This is the middle of a servo motor's frame: it holds the stator and carries 66 W of heat and 3.05 N m to the end pieces. From its front face, the stator core (56.09 mm across, 38 long) starts at 9 mm, and a 1.5 mm pin at 46 mm on the top centreline must enter the core's notch, whose floor is 26.7 mm from the axis; spigots 3 mm long, 54.95 mm across in front and 55.95 mm behind, each with a 1 mm O-ring, enter the ends, 55 mm apart. Four M3 screws pass at (±16, ±26.3), 2 mm dowels stand at (27.3, 13.5) in both ends, M5 heads 8.5 mm wide must pass at (±24.75, ±24.75), and a 27.4 mm wide cable cap seals on the last 11.5 mm, 29.8 mm above the axis. The frame is 60 mm square, reaches 105 °C and meets water jets; we need 20,000 a year.

The section is the same from end to end, so I extrude it in 6063-T6, saw it and bore it. A casting's draft would eat the wall, which is only 1.5 mm between the stator seat and the corner recesses. Those recesses have a 5.5 mm radius round each M5 screw.

The stator seat is 56 mm, so the core is 0.09 mm too large. At 180 °C the bore opens by 56 x 23e-6 x 160 = 0.21 mm and leaves 0.12 mm of play for assembly. At 105 °C about 0.04 mm of grip remains. On the 1.5 mm wall that is about 2.6 MPa, which holds some 70 N m at a friction of 0.15.

The front 9 mm are bored to 55 mm, and the step stops the core. The pin's hole goes through the top wall, and the pin only sets the angle. The cap's seat is milled 0.2 mm deep, to 29.8 mm, with 0.5 mm of room round the cap. The tie holes are 3.4 mm, and the dowel holes are reamed to 2 mm for a press fit.

The part in FreeCAD (millimetres):

```python
"""Housing. z runs along the axis to the rear, with the front face at z = 11; y points up."""

import math
import FreeCAD as App
import Part
from FreeCAD import Vector

FRAME = 60
RECESS_R = 5.5
EDGE_R = 1.5
BOLT_CIRCLE = 70
HOUSING_Z = 11
SHIELD_Z = 66
TIE_X = 16
TIE_Y = 26.3
LEAD_IN = 0.3
BORE_D, STATOR_D = 55, 56  # the step between them is the stator's shoulder
DOWEL_D = 2
DOWEL_DEPTH = 6
DOWEL_PLACE = (27.3, 13.5)
CLEAR = {2: 2.4, 2.5: 2.9, 3: 3.4}
STACK_Z = 20
STATOR_PIN_D = 1.5
STATOR_PIN_L = 3
STATOR_PIN_Z = 57
RELIEF_W = 1.5
POWER_CAP = dict(y=29.8, z=70.5, width=27.4, front=16)
CAP_POCKET_PLAY = 0.5
CAP_POCKET_R = 3


def polar(radius, angle):
    return radius * math.cos(math.radians(angle)), radius * math.sin(math.radians(angle))


def four(x, y):
    return [(x, y), (-x, y), (-x, -y), (x, -y)]


BOLT_PLACES = four(*polar(BOLT_CIRCLE / 2, 45))
TIE_PLACES = four(TIE_X, TIE_Y)


def revolved(points):
    """A solid revolved about z, from a half section through (r, z) points."""
    section = Part.makePolygon([Vector(r, 0, z) for r, z in [*points, points[0]]])
    return Part.Face(section).revolve(Vector(0, 0, 0), Vector(0, 0, 1), 360)


def frame_outline(width, z):
    """The square whose recessed corners let a key reach the mounting screws."""
    side = width / 2
    bolt = BOLT_PLACES[0][0]
    notch = bolt - RECESS_R
    edge_mid = polar(EDGE_R, 45)[0] - EDGE_R
    recess_mid = bolt - polar(RECESS_R, 45)[0]

    # one corner, counterclockwise, up to the start of the next
    p = [Vector(x, y, z) for x, y in [
        (side, notch - EDGE_R), (side - EDGE_R, notch), (bolt, notch),
        (notch, bolt), (notch, side - EDGE_R), (notch - EDGE_R, side), (EDGE_R - notch, side)]]
    corner = [
        Part.Arc(p[0], Vector(side + edge_mid, notch + edge_mid, z), p[1]).toShape(),
        Part.LineSegment(p[1], p[2]).toShape(),
        Part.Arc(p[2], Vector(recess_mid, recess_mid, z), p[3]).toShape(),
        Part.LineSegment(p[3], p[4]).toShape(),
        Part.Arc(p[4], Vector(notch + edge_mid, side + edge_mid, z), p[5]).toShape(),
        Part.LineSegment(p[5], p[6]).toShape(),
    ]
    edges = [e.rotated(Vector(0, 0, 0), Vector(0, 0, 1), angle) for angle in (0, 90, 180, 270) for e in corner]
    return Part.Face(Part.Wire(edges))


def blind_hole(diameter, depth):
    """A plain hole down from z = 0, with its lead-in and the drill's point."""
    r = diameter / 2
    return revolved([(0, 0), (r + LEAD_IN, 0), (r, -LEAD_IN), (r, -depth), (0, -depth - 0.6 * r)])


STATOR_SEAT_LINE = [(STATOR_D / 2 + LEAD_IN, SHIELD_Z), (STATOR_D / 2, SHIELD_Z - 0.5), (STATOR_D / 2, STACK_Z + RELIEF_W),
                    (STATOR_D / 2 + LEAD_IN, STACK_Z + 0.6), (STATOR_D / 2 + LEAD_IN, STACK_Z), (BORE_D / 2, STACK_Z)]

housing = frame_outline(FRAME, HOUSING_Z).extrude(Vector(0, 0, SHIELD_Z - HOUSING_Z))
r = BORE_D / 2
housing = housing.cut(revolved([(0, SHIELD_Z), *STATOR_SEAT_LINE, (r, HOUSING_Z + 0.5), (r + LEAD_IN, HOUSING_Z), (0, HOUSING_Z)]))
for x, y in TIE_PLACES:
    housing = housing.cut(Part.makeCylinder(CLEAR[3] / 2, SHIELD_Z - HOUSING_Z + 2, Vector(x, y, HOUSING_Z - 1)))

# the power cap's seat, level with the rear end piece's; the stator's pin lies under its gasket
pocket_w = POWER_CAP["width"] + 2 * CAP_POCKET_PLAY
pocket_h = 2 * (POWER_CAP["front"] + CAP_POCKET_PLAY)
pocket = Part.makeBox(pocket_w, 1, pocket_h, Vector(-pocket_w / 2, POWER_CAP["y"], POWER_CAP["z"] - pocket_h / 2))
pocket = pocket.makeFillet(CAP_POCKET_R, [e for e in pocket.Edges if abs(e.CenterOfMass.y - POWER_CAP["y"] - 0.5) < 0.01])
housing = housing.cut(pocket)
housing = housing.cut(Part.makeCylinder(STATOR_PIN_D / 2, STATOR_PIN_L, Vector(0, POWER_CAP["y"], STATOR_PIN_Z), Vector(0, -1, 0)))

dowel_hole = blind_hole(DOWEL_D, DOWEL_DEPTH)
housing = housing.cut(dowel_hole.translated(Vector(*DOWEL_PLACE, SHIELD_Z)))
housing = housing.cut(dowel_hole.rotated(Vector(0, 0, 0), Vector(1, 0, 0), 180).translated(Vector(*DOWEL_PLACE, HOUSING_Z)))

result = housing
Part.show(result)
```
